- Insulates one side of a coil from its stator tooth, and from the coil on the next tooth. 200 V between phases, winding at about 115 °C.
- Datum: the motor's axis, y along the tooth; the stack is 43 mm long.
- Tooth side at x = 3.5, from y = 24.3 to 32.5, with 0.6 mm corner radii. The yoke's floor runs at y = 32.5 out to x = 8.7.
- The slot's middle lies 15° from the tooth's. At y = 25.7, where they are closest, the coil reaches x = 6.65 and the slot's middle is at 6.89.
- Plastic caps at both ends have straight sides flush with the tooth, 2 mm high.
- The end turns begin to curve away from their neighbours 2 mm past the stack.
- The wire is machine-wound from outside, with the slot open.
- 1.44 million a year.

Only 0.23 mm is left between the coil and the slot's middle, so the film can be 0.2 mm thick and no more. PET film insulates well at that thickness and holds a hot fold. At 115 °C it has some 15 °C in hand, which is a small margin.

One strip does the whole coil side. It starts as a lip over the tooth's shoe, follows tooth and yoke, and turns back down the slot's middle as a flap between the phases. The flap is held open while the coil is wound and folded in afterwards.

The main strip is 47 mm long and laps each end cap by 2 mm, so there is no bare steel at the joint. The flap is 52 mm long. It stands out 4.5 mm, where the end turns have already curved away from each other.

A steel-rule die cuts the blank flat, and a heated form folds it.

The part in CadQuery (millimetres):

```python
"""Slot liner. Film round one side of a coil: over the shoe, along tooth and yoke, and down the slot's middle as a flap between the phases."""

import math
import cadquery as cq

TEETH = 12
SHEET, SHEETS = 0.5, 86
STACK_L = SHEET * SHEETS
TOOTH_W = 7
NECK_AT = 24.3
YOKE_AT = 32.5
SLOT_R = 0.6
LINER_T, LINER_LAP, FLAP_LAP = 0.2, 2, 4.5  # the film stands out past both ends of the stack
LINER_LIP, FLAP_TO = 6.2, 23.7
COIL_IN, COIL_OUT = NECK_AT + LINER_T, YOKE_AT - LINER_T


def tan(degrees):
    return math.tan(math.radians(degrees))


def turned(point, degrees):
    c, s = math.cos(math.radians(degrees)), math.sin(math.radians(degrees))
    return (point[0] * c - point[1] * s, point[0] * s + point[1] * c)


def upright_at(points):
    return lambda edge: any(math.dist(edge.Center().toTuple()[:2], point) < 1e-3 for point in points)


SLOT_HALF = 180 / TEETH  # from a tooth's middle to the slot's
SLOT_CORNER = (YOKE_AT * tan(SLOT_HALF), YOKE_AT)
LINER_L, FLAP_L = STACK_L + 2 * LINER_LAP, STACK_L + 2 * FLAP_LAP
FLAP_END = (FLAP_TO * tan(SLOT_HALF), FLAP_TO)
FOLD_BACK = tan((90 + SLOT_HALF) / 2)  # from the slot's corner to where the flap's fold begins, for a radius of 1
FLAP_W = math.dist(SLOT_CORNER, FLAP_END) - SLOT_R * FOLD_BACK

tooth, coil = TOOTH_W / 2, TOOTH_W / 2 + LINER_T
across = turned((-LINER_T, 0), -SLOT_HALF)  # through the flap's film
flap_inside = (FLAP_END[0] + across[0], FLAP_END[1] + across[1])
outside = [(LINER_LIP, NECK_AT), (tooth, NECK_AT), (tooth, YOKE_AT), SLOT_CORNER, FLAP_END]
inside = [(LINER_LIP, COIL_IN), (coil, COIL_IN), (coil, COIL_OUT), (SLOT_CORNER[0] - LINER_T * FOLD_BACK, COIL_OUT), flap_inside]

liner = (
    cq.Workplane("XY")
    .polyline(outside + inside[::-1])
    .close()
    .extrude(LINER_L / 2, both=True)
)
# the inner folds first, so that the film never gets cut through at the sharp corner
liner = liner.edges("|Z").filter(upright_at(inside[1:-1])).fillet(SLOT_R - LINER_T)
liner = liner.edges("|Z").filter(upright_at(outside[1:-1])).fillet(SLOT_R)

flap_plane = cq.Plane(origin=(*flap_inside, 0), xDir=(*turned((1, 0), -SLOT_HALF), 0), normal=(0, 0, 1))
flap = cq.Workplane(flap_plane).box(LINER_T, FLAP_W, FLAP_L, centered=(False, False, True))

result = liner.union(flap)
```
